A brush drive's belt and pulleys, at the outer end of a cleaning head, need a cover against fingers, grit and spray; 300 are needed a year. Seen from outside with the brush shaft as datum, the brush pulley is 55 mm across, and a 29 mm motor pulley sits 149.5 mm back, on a line that falls 8 degrees towards it, and shifts 2 mm each way along that line. Both end 29.5 mm out from a flat back plate, on which two posts with M4 threads stand 32 mm tall, at 85 mm back and 12 down, and at 49 mm back and 7 down. The whole head leans 10 degrees, brush end down; the glass is 62 mm below the shaft, the case must clear it by 15 mm, and it may stand out 40 mm at most, since the machine's width is limited.

A deep-drawn or moulded cover would need a tool, which 300 a year don't pay for. This one is a shallow tray, laser cut from 1.5 mm 5052 with a flange bent up on each of its eight sides, then tumbled and powder coated. Where two bends meet, folding leaves a hole up to 2.3 mm wide, with a 0.4 mm slit above it, which would let in grit and spray. So all eight corners are filled from inside with MS polymer sealant, which stands sun and water. This is done after coating, since the oven would spoil it. The sealant is wiped flush at the rim, so that the rim still meets the back plate, and cures before the case is fitted.

It is 33.5 mm deep. The floor then rests on the 32 mm posts while the rim meets the back plate, and the pulleys' ends keep 2.5 mm of room.

Eight straight sides follow the two pulleys closely enough without any curved flange. The tightest place is above the brush pulley, with 5 mm. The motor pulley keeps more than 8 mm, even when slid back to tension the belt.

On the leaning head the underside rises towards the motor, and its lowest corner stays 23 mm above the glass. Two 4.5 mm holes take the M4 screws. Both posts stand between the belt's runs, so the case comes off from outside with the belt in place.

The part in build123d (millimetres):

```python
"""Belt case."""

from functools import cache
from build123d import *

THIN = 1.5
HEAD_HALF = 600
DRIVE_T = 10
DRIVE_OUT = HEAD_HALF + DRIVE_T
CASE_OUT = 645
CASE = [(-18, -20), (-2, -30), (174, -19), (194, 4), (192, 38), (128, 72), (-2, 24), (-18, 14)]
CASE_POSTS = [(72, 6), (108, 11)]
CLEAR = {3: 3.4, 4: 4.5, 5: 5.5, 6: 6.6, 8: 9}


def beside(points, distance, closed=False):
    """The polyline that runs at that distance to the left of the given one."""
    corners = [Vector(*p) for p in points]
    ways = [(b - a).normalized() for a, b in zip(corners, corners[1:] + corners[:closed])]
    lefts = [Vector(-w.Y, w.X) for w in ways]
    pairs = zip(lefts[-1:] + lefts, lefts) if closed else zip(lefts[:1] + lefts, lefts + lefts[-1:])
    return [tuple(c + (a + b) * (distance / (1 + a.dot(b))))[:2] for c, (a, b) in zip(corners, pairs)]


def outline(points, radius=0, plane=Plane.XY):
    """A polygon with rounded corners."""
    area = sum(a[0] * b[1] - a[1] * b[0] for a, b in zip(points, [*points[1:], points[0]]))
    with BuildSketch(plane) as sketch:
        Polygon(*(points if area > 0 else points[::-1]), align=None)
        if radius:
            fillet(sketch.vertices(), radius)
    return sketch.sketch


def folded(points, thickness, radius, plane):
    """The section of a folded sheet: one face follows the points, and the metal lies to their left."""
    other = beside(points, thickness)
    with BuildSketch(plane) as sketch:
        Polygon(*points, *other[::-1], align=None)
        for a, b, c, twin in zip(points, points[1:], points[2:], other[1:]):
            left = (b[0] - a[0]) * (c[1] - b[1]) > (b[1] - a[1]) * (c[0] - b[0])
            for corner, outside in ((b, left), (twin, not left)):
                fillet(sketch.vertices().sort_by_distance((*corner, 0))[0], radius + thickness * outside)
    return sketch.sketch


def tray(corners, height, thickness):
    """A sheet on z = 0 with a flange folded up along each side; the flanges meet at their inner edges."""
    reach, relief = 2 * thickness, 0.5
    floor, walls = beside(corners, reach, closed=True), beside(corners, thickness, closed=True)
    with BuildPart() as part:
        extrude(outline(floor), thickness)
        for k in range(len(corners)):
            a, b, wall_a, wall_b = (Vector(*line[j]) for line in (floor, walls) for j in (k - 1, k))
            along = (b - a).normalized()
            out = Vector(along.Y, -along.X)
            bend = Plane(a + along * relief, x_dir=out, z_dir=-along)
            extrude(folded([(-1, 0), (reach, 0), (reach, reach + 1)], thickness, thickness, bend), (b - a).length - 2 * relief, dir=along)
            length = (wall_b - wall_a).length
            extrude(outline([(0.2, reach + 0.5), (length - 0.2, reach + 0.5), (length - 0.2, height), (0.2, height)], plane=Plane(wall_a, x_dir=along, z_dir=out)), thickness, dir=out)
    return part.part


CASE_H = CASE_OUT - DRIVE_OUT - THIN


@cache
def make_belt_case():
    """Lies on its outer face, with z into the case. x runs from the motor towards the brush and y runs down; the brush shaft is at x = 157, y = -18."""
    with BuildPart() as case:
        add(tray([(y, -z) for y, z in CASE[::-1]], CASE_H, THIN))  # sealant fills the eight corners after coating
        with Locations(*[(y, -z) for y, z in CASE_POSTS]):
            Hole(CLEAR[4] / 2)
    return case.part


result = make_belt_case()
```
